Each pole of a vacuum circuit breaker has a compression spring that keeps its contacts pressed together. The spring pushes on a cross pin held between two levers. We need the piece that passes the force from spring to pin, 1,500 a year.

- Spring: 48 mm outside, 6 mm wire, ends ground flat. It presses with 1,340 N and must stay centred.
- Cross pin: a flat, square to the spring's axis, 18.6 mm behind the spring's end.
- A 12 mm rod runs along the axis, through the spring and on through a 12.2 mm hole in the cross pin. It slides 8 mm at each operation.
- Levers: 22 mm apart, with round eyes of 17 mm radius about the pin's axis, which lies 26.6 mm behind the spring's end. Below the eyes they are about 33 mm wide, and lean up to 12 degrees toward the spring.
- 10,000 operations, indoors.

The force comes in on a 42 mm ring of wire and has to leave through a gap of 22 mm. That calls for a flange with a boss, turned from free-cutting bar and zinc plated.

The 19 mm boss passes between the levers with 1.5 mm on each side. It ends 18.6 mm from the spring's face, on the pin's flat.

The flange is 53 mm across, so that the whole spring end bears on it, and 4 mm thick. A 35 mm pilot, 5 mm long, enters the spring's 36 mm bore and centres it. The pilot also backs the flange, so that the steel is 9 mm thick at the boss: 1,340 N x 11.5 mm / (60 mm x 9² / 6) = 19 MPa.

The bore is 12.5 mm. The cross pin's 12.2 mm hole guides the rod, and a seat as tight as that would rub on it as well.

CAD program (build123d, mm):

```python
"""Spring seat. The spring bears on z = 0; the boss reaches between the levers to the trunnion."""

from math import cos, dist, radians, sin
from build123d import *

def polar(centre, radius, angle):
    return centre[0] + radius * cos(radians(angle)), centre[1] + radius * sin(radians(angle))


ORIGIN = (0, 0)
PIVOT = (-178, 655)
CRANK_ARM = 88
ROD_PIN = polar(PIVOT, CRANK_ARM, 90)
SHAFT = (105, 662)
LEVER = 63
LEVER_ANGLE = 102
TRUNNION = polar(SHAFT, LEVER, LEVER_ANGLE)
TRUNNION_FLATS = 16
ROD_SPAN = dist(ROD_PIN, TRUNNION)
CUP_FLOOR = 186
CONTACT_SPRING = (6, 48, 56)
CUP_WASHER_T = 2
SPRING_SEAT_D = 53
SPRING_SEAT_T = 4
SPRING_BOSS_D = 19
SPRING_END = CUP_FLOOR + CUP_WASHER_T + CONTACT_SPRING[2]
SPRING_SEAT_BORE = 12.5


def outline(corners, plane=Plane.XY):
    """A polygon; a third number rounds that corner."""
    with BuildSketch() as sketch:
        with BuildLine():
            Polyline([corner[:2] for corner in corners], close=True)
        make_face()
        for x, y, radius in (corner for corner in corners if len(corner) == 3):
            fillet(sketch.vertices().sort_by_distance((x, y, 0))[0], radius)
    face = sketch.face()
    return plane * (face if face.normal_at().Z > 0 else -face)


def half_section(corners):
    """Corners (r, z) of a round piece."""
    return outline(corners, Plane.XZ)


def holes(d, *places):
    """Through holes along z."""
    with Locations(*places):
        Hole(d / 2)


boss, pilot_r = ROD_SPAN - TRUNNION_FLATS / 2 - SPRING_END, CONTACT_SPRING[1] / 2 - CONTACT_SPRING[0] - 0.5
with BuildPart() as seat:
    revolve(half_section([(0, -5), (pilot_r - 1, -5), (pilot_r, -4), (pilot_r, 0), (SPRING_SEAT_D / 2, 0), (SPRING_SEAT_D / 2, SPRING_SEAT_T, 1),
                          (SPRING_BOSS_D / 2, SPRING_SEAT_T), (SPRING_BOSS_D / 2, boss), (0, boss)]))
    holes(SPRING_SEAT_BORE, ORIGIN)

result = seat.part
```
